This cap closes the top of a toy igloo built from block-like courses. Heights are from the dome's flat deck, radii from the igloo's axis, in mm.

It must:
- sit on the deck, whose edge at radius 14.9 is bevelled downward, and make the seam look like a joint between blocks;
- hold without glue or screws in the deck's twelve-sided hole, 18.9 across flats and 1.6 deep;
- clear a round post 6.9 across, centred 15.0 behind the axis and 5.2 high;
- stay clear under the solar panel when that is level: its underside then passes at height 10.3, and at 7.6 at its lowest, 10 behind the axis. The panel swings on a ball, and may tip until it meets the cap;
- go on by a child's hand, for indoor use.

60,000 a year are needed.

Holding by a push alone suggests a skirt. It is a ring 19.0 mm across and 1.0 thick, so the hole's twelve flats squeeze it by 0.1 mm. Flats touch it only in places, and the ring can give between them, which keeps the push within a child's strength. It reaches 2.2 mm down, past the 1.6 mm deck, with a lead-in at its end.

The cap is injection-moulded ABS, a hollow dome 7.1 mm high with 1.5 mm of wall at the crown. That leaves at least 3.2 mm between the crown and the level panel, and 2.8 mm under the panel's lowest point, where the cap is 4.8 mm high. A panel tipped far enough comes to rest on the cap.

Its lower edge starts at radius 14.9 and slants out to 15.7. With the deck's own bevel this makes a V-shaped groove, like a block joint. A round bite 7.2 mm across at the deck clears the post and widens upward for draft.

The model, in CadQuery:

```python
"""Roof cap, at its height in the igloo: z = 0 is the ground and the deck lies at z = 54.3; the axis is x = y = 0, and +x points to the rear."""

import cadquery as cq

DRAFT = 1.0
RUN, SLIP, LEAD = 0.2, 0.1, 0.3
IGLOO_X = 51.0
CAP = [(15.7, 55.1), (14.0, 56.7), (10.6, 59.0), (6.0, 60.7), (0, 61.4)]
CAP_JOINT = [(14.9, 54.3), (15.7, 54.7)]
DECK_Z = CAP_JOINT[0][1]
CAP_CEILING = [(13.6, DECK_Z), (12.7, 55.7), (9.8, 57.7), (5.6, 59.2), (0, 59.9)]
SKIRT_D, SKIRT_WALL, SKIRT_LENGTH = 19.0, 1.0, 2.2  # under the cap
BALL = (66.0, 0, 64.3)
TURRET_D = 6.8
TURRET_X = BALL[0] - IGLOO_X


def cap_room():
    return (
        cq.Workplane("XZ")
        .spline(CAP_CEILING, tangents=[(-0.4, 1), (-1, 0)], scale=False)
        .lineTo(0, DECK_Z)
        .close()
        .revolve(360, (0, 0, 0), (0, 1, 0))
    )


def make_roof_cap():
    cap = (
        cq.Workplane("XZ")
        .spline(CAP, tangents=[(-0.7, 0.72), (-1, 0)], scale=False)
        .lineTo(0, DECK_Z)
        .lineTo(*CAP_JOINT[0])
        .lineTo(*CAP_JOINT[1])
        .close()
        .revolve(360, (0, 0, 0), (0, 1, 0))
    )
    turret = (
        cq.Workplane("XY", origin=(TURRET_X, 0, DECK_Z))
        .circle(TURRET_D / 2 + RUN)
        .extrude(CAP[-1][1] - DECK_Z, taper=-DRAFT)
    )
    r, root, end = SKIRT_D / 2, CAP_CEILING[2][1] + 1, DECK_Z - SKIRT_LENGTH
    skirt = (
        cq.Workplane("XZ")
        .polyline([
            (r + SLIP, root),
            (r, DECK_Z),
            (r, end + LEAD),
            (r - LEAD, end),
            (r - SKIRT_WALL, end),
            (r - SKIRT_WALL - SLIP, root),
        ])
        .close()
        .revolve(360, (0, 0, 0), (0, 1, 0))
    )
    return cap.cut(cap_room()).cut(turret).union(skirt)


result = make_roof_cap()
```
